A spray drone stands on four leaning legs. This part ties the top of one leg to the flat underside of the hub, and one design must serve all four corners. 1,200 a year.

Datum: where the leg's axis meets the underside; x runs fore and aft, y inboard.
- Underside: M4 threads at (0, 17.5), (20.8, 5.5) and (−20.8, 5.5).
- Leg: tube, 16 mm outside, leaning 15° outboard on its way down. Its top end is 8 mm down the axis, and a 3.1 mm cross hole runs along x at 36 mm.
- Hard landing: 1,083 N upward at the foot, 334 mm down the axis. The feet may slide, so up to 94 N m reaches the hub.
- Spray, mud and fertiliser; each part weighed against payload.

The leaning barrel, the flange and the ribs between them would waste most of a milled block. At 1,200 a year I have it investment cast in A356, heat treated to T6 for a yield of about 185 MPa, then drilled.

The barrel is 52 mm long and is bored to 16.1 mm, so it holds 44 mm of leg above its mouth. Its wall is about 2.4 mm at the mouth and 3 mm at the top. At the cross bolt it sees 84 N m on about 650 mm³, or 129 MPa, without counting the leg inside.

A landing levers the flange off at its inboard screw. So the flange is 6.4 mm thick, and two gussets, 4 mm thick at the top, run down the barrel on either side of that screw, 10 mm apart for its washer. The holes are symmetrical about the leg, so the same casting fits every corner. The gussets' lower ends are the places to inspect after a drop test.

The part in FreeCAD (millimetres):

```python
"""Leg socket."""

import math
import FreeCAD as App
import Part
from FreeCAD import Vector

ARM_ANGLES = (30, 90, 150, 210, 270, 330)
LEAD_IN = 0.5
CLEARANCE = {3: 3.4, 4: 4.5, 5: 5.5}  # ISO 273 medium
BLOCK_SCREWS_X = (144, 168)
BLOCK_SCREWS_Y = 19
LEG_D, LEG_WALL, LEG_LEAN, LEG_Y = 16, 1.5, 15, 106
LEG_SOCKET_D, LEG_SOCKET_L, LEG_SEAT, LEG_SHOULDER, LEG_FLANGE_T = 23, 52, 16.1, 8, 6.4  # the flange lies under the hub
LEG_BOLT_DOWN = 36
LEG_BOLT_HOLE = 3.1
LEG_CORE_D = 15.1
GUSSET_X, GUSSET_T, GUSSET_ROWS = 7, 4, ((0, 20.5), (-32, 6.5))  # either side of the inner screw; rows: z, reach inboard
LEG_BOLT_SEAT, LEG_BOLT_FACE = 10, 7  # spot faces for head and nut
LEG_FLANGE = ((-8, -12), (8, -12), (27, -1), (27, 11), (6, 25), (-6, 25), (-27, 11), (-27, -1))
MOULD_DRAFT = 1


def sin(degrees):
    return math.sin(math.radians(degrees))


def cos(degrees):
    return math.cos(math.radians(degrees))


def turned(x, y, degrees):
    return x * cos(degrees) - y * sin(degrees), x * sin(degrees) + y * cos(degrees)


def both(*values):
    return [s * v for v in values for s in (-1, 1)]


LEG_X, LEG_INNER_Y = turned(BLOCK_SCREWS_X[0], BLOCK_SCREWS_Y, ARM_ANGLES[0])
LEG_OUTER_X, LEG_OUTER_Y = turned(BLOCK_SCREWS_X[1], BLOCK_SCREWS_Y, ARM_ANGLES[0])
LEG_HOLES = [(0, LEG_Y - LEG_INNER_Y), *((x, LEG_Y - LEG_OUTER_Y) for x in both(LEG_OUTER_X - LEG_X))]


def blind_hole(d, depth, point, direction):
    """The direction points out of the face that the hole is made in, or that a screw bears on."""
    return Part.makeCylinder(d / 2, depth, point, -direction)


def lead_in(d, point, direction, size=LEAD_IN):
    return Part.makeCone(d / 2 + size, d / 2, size, point, -direction)


def rounded_polygon(points, radius):
    """A closed wire through the points, with an arc at each corner."""
    corners = []
    for i, p in enumerate(points):
        back = (points[i - 1] - p).normalize()
        ahead = (points[(i + 1) % len(points)] - p).normalize()
        half = back.getAngle(ahead) / 2
        inward = (back + ahead).normalize()
        reach = radius / math.tan(half)
        middle = p + inward * (radius / math.sin(half) - radius)
        corners.append((p + back * reach, middle, p + ahead * reach))
    edges = []
    for i, (start, middle, end) in enumerate(corners):
        edges.append(Part.Arc(start, middle, end).toShape())
        edges.append(Part.LineSegment(end, corners[(i + 1) % len(corners)][0]).toShape())
    return Part.Wire(edges)


LEG_FLANGE_PLANE = App.Placement(Vector(0, 0, 0), App.Rotation(Vector(1, 0, 0), LEG_LEAN))  # the hub's underside, seen from the leg


def flange_outline(scale=1):
    points = [Vector(x * scale, 6 + (y - 6) * scale, 0) for x, y in LEG_FLANGE]
    return rounded_polygon(points, 4 * scale).transformed(LEG_FLANGE_PLANE.toMatrix())


def leg_socket_casting():
    """The leg runs down -z from the origin; +y is inboard."""
    top = flange_outline()
    under = flange_outline(0.985).translated(Vector(0, 0, -LEG_FLANGE_T / cos(LEG_LEAN)))
    socket = Part.makeLoft([top, under], True)
    socket = socket.fuse(Part.makeCone(LEG_SOCKET_D / 2 - 1, LEG_SOCKET_D / 2 - 0.3, LEG_SOCKET_L + LEG_FLANGE_T,
                                       Vector(0, 0, -LEG_SOCKET_L)))
    for x in both(GUSSET_X):
        rows = []
        for z, reach in GUSSET_ROWS:
            half = GUSSET_T / 2 + (z - GUSSET_ROWS[0][0]) * sin(MOULD_DRAFT)
            rows.append(Part.makePolygon([
                Vector(x - half, 0, z),
                Vector(x + half, 0, z),
                Vector(x + half, reach, z),
                Vector(x - half, reach, z),
                Vector(x - half, 0, z),
            ]))
        socket = socket.fuse(Part.makeLoft(rows, True))
    above = Part.makeBox(100, 100, 50, Vector(-50, -50, 0))
    socket = socket.cut(above.transformed(LEG_FLANGE_PLANE.toMatrix())).removeSplitter()
    socket = socket.cut(Part.makeCone(LEG_CORE_D / 2, LEG_CORE_D / 2 - 0.4, LEG_SOCKET_L - LEG_SHOULDER,
                                      Vector(0, 0, -LEG_SOCKET_L)))
    socket = socket.cut(Part.makeCone(LEG_D / 2 - LEG_WALL, LEG_D / 2 - LEG_WALL + 0.2, 2 * LEG_SHOULDER,
                                      Vector(0, 0, -LEG_SHOULDER)))
    return socket


socket = leg_socket_casting()

mouth, down = Vector(0, 0, -LEG_SOCKET_L), Vector(0, 0, -1)
socket = socket.cut(blind_hole(LEG_SEAT, LEG_SOCKET_L - LEG_SHOULDER, mouth, down))
socket = socket.cut(lead_in(LEG_SEAT, mouth, down))
socket = socket.cut(Part.makeCone(LEG_SEAT / 2, 0, 0.3 * LEG_SEAT, Vector(0, 0, -LEG_SHOULDER)))  # the drill's point

flange_normal = LEG_FLANGE_PLANE.Rotation.multVec(Vector(0, 0, 1))
for x, y in LEG_HOLES:
    point = LEG_FLANGE_PLANE.multVec(Vector(x, y, 0))
    socket = socket.cut(blind_hole(CLEARANCE[4], LEG_FLANGE_T + 1, point, flange_normal))

socket = socket.cut(blind_hole(LEG_BOLT_HOLE, 2 * LEG_SOCKET_D, Vector(LEG_SOCKET_D, 0, -LEG_BOLT_DOWN), Vector(1, 0, 0)))
for s in (-1, 1):
    point = Vector(s * LEG_SOCKET_D / 2, 0, -LEG_BOLT_DOWN)
    socket = socket.cut(blind_hole(LEG_BOLT_FACE, LEG_SOCKET_D / 2 - LEG_BOLT_SEAT, point, Vector(s, 0, 0)))

result = socket.removeSplitter()
Part.show(result)
```
